The removable rear hood of a slope mower rests on a rail that runs round the tail. The rail also takes the pull of the battery's lock. The datum is midway between the rail's two front ends.
- Front ends at 226 mm to each side, standing on the frame.
- The hood's lower edge follows the rail. Its sides rise 15 degrees to the rear and draw in to 203 mm each side at the tail, 479 mm behind the datum. The hood's corners have a 70 mm radius.
- Struts support both sides between 194 and 263 mm behind the datum.
- The battery frame's 20 mm tube crosses below the tail, with its centre 461 mm behind and 91 mm above the datum. To take the battery out, this tube is lifted 11 mm, which also takes it 3 mm forward, and then drawn rearward and 20 degrees down. Keep clear of it throughout.
- The lock pulls the tail rearward and 20 degrees down with 470 N.
- 400 a year, outdoors.

A single tube bent into a U follows the hood without joints at the corners, and its round top has no sharp edge for hands at the tail. I use 30 × 2 mm tube in S235, which welds to the struts.

The legs rise at 15 degrees and draw in with the hood. Each corner has a centreline radius of 75 mm, which stays under the hood's 70 mm corner and is 2.5 tube diameters, an easy bend. At the tail the rail clears the battery's tube by about 16 mm at rest, and by about 7 mm as the lifted battery is drawn out beneath it.

The lock's pull acts about 216 mm behind the struts and makes at most 60 N m there. Even if one leg took all of it, the tube's modulus of 1,155 mm³ would keep the stress at 52 MPa.

The part in OpenSCAD (millimetres):

```openscad
/*
Rail.

x runs across, y to the rear and z up, from the floor under the mower's front axle.
The datum midway between the rail's front ends lies at (0, 350.8, 310.7).
*/

$fn = 96;
BEND_STEPS = 36;

TUBE_D = 30;
TUBE_R = TUBE_D / 2;
TUBE_WALL = 2;
HOOD_X = 226;
HOOD_Z = 508;
SEAM_Y = 212;
SEAM_GAP = 3;
SEAM_FOOT = [336, 324];
HOOD_TAPER = 2.3;
TAIL_Y = 752;
TAIL_SLOPE = 36;
RAIL_SLOPE = 15;
RAIL_START = 8;
RAIL_R = 75;

SKIRT_FOOT = [0, SEAM_FOOT[0] + SEAM_GAP, SEAM_FOOT[1]];
SEAM_SLOPE = atan2(HOOD_Z - SEAM_FOOT[1], SEAM_Y - SEAM_FOOT[0]);
RAIL_DROP = TUBE_R + 0.9;

// Corner where the skirt's side, tail and foot planes meet
CORNER_Y = (HOOD_Z - SKIRT_FOOT[2] + SKIRT_FOOT[1] * tan(RAIL_SLOPE) + TAIL_Y * tan(TAIL_SLOPE))
    / (tan(RAIL_SLOPE) + tan(TAIL_SLOPE));
CORNER_Z = HOOD_Z - (CORNER_Y - TAIL_Y) * tan(TAIL_SLOPE);
CORNER_X = HOOD_X - tan(HOOD_TAPER)
    * (CORNER_Y - SEAM_Y - SEAM_GAP - (CORNER_Z - HOOD_Z) / tan(SEAM_SLOPE));

// Ends of the right leg's centre line, in the rail's sloping plane
RAIL_TAIL = [CORNER_X, (CORNER_Y - SKIRT_FOOT[1]) / cos(RAIL_SLOPE)];
RAIL_LEAN = atan2(HOOD_X - RAIL_TAIL[0], RAIL_TAIL[1]);
RAIL_FRONT = [HOOD_X, 0] + RAIL_START * [-sin(RAIL_LEAN), cos(RAIL_LEAN)];


// Centre line of a U: from its right front end, round both tail corners, to the left front end.
// Each station is [x, y, angle of the outward normal].
function hoop_path(front, tail, lean, radius) =
    let (
        bend = 90 - lean,
        centre = [tail[0] - radius * tan(bend / 2), tail[1] - radius],
        right = [
            [front[0], front[1], lean],
            for (k = [0 : BEND_STEPS])
                let (a = lean + bend * k / BEND_STEPS)
                    [centre[0] + radius * cos(a), centre[1] + radius * sin(a), a]
        ]
    )
    concat(right, [
        for (k = [len(right) - 1 : -1 : 0])
            [-right[k][0], right[k][1], 180 - right[k][2]]
    ]);


module bent_tube(path, d, wall) {
    n = $fn;
    last = len(path) - 1;

    // Each station has an outer ring of n points, then an inner one
    points = [
        for (p = path, r = [d / 2, d / 2 - wall], i = [0 : n - 1])
            let (t = 360 * i / n)
                [p[0] + r * cos(t) * cos(p[2]), p[1] + r * cos(t) * sin(p[2]), r * sin(t)]
    ];

    outside = [
        for (s = [0 : last - 1], i = [0 : n - 1])
            let (a = 2 * n * s, b = a + 2 * n, j = (i + 1) % n)
                [a + i, a + j, b + j, b + i]
    ];
    bore = [
        for (s = [0 : last - 1], i = [0 : n - 1])
            let (a = 2 * n * s + n, b = a + 2 * n, j = (i + 1) % n)
                [a + i, b + i, b + j, a + j]
    ];
    right_end = [
        for (i = [0 : n - 1])
            let (j = (i + 1) % n)
                [n + i, n + j, j, i]
    ];
    left_end = [
        for (i = [0 : n - 1])
            let (a = 2 * n * last, j = (i + 1) % n)
                [a + i, a + j, a + n + j, a + n + i]
    ];

    polyhedron(points, concat(outside, bore, right_end, left_end), convexity = 6);
}


module rail() {
    translate(SKIRT_FOOT)
        rotate([RAIL_SLOPE, 0, 0])
            translate([0, 0, -RAIL_DROP])
                bent_tube(hoop_path(RAIL_FRONT, RAIL_TAIL, RAIL_LEAN, RAIL_R), TUBE_D, TUBE_WALL);
}


rail();
```
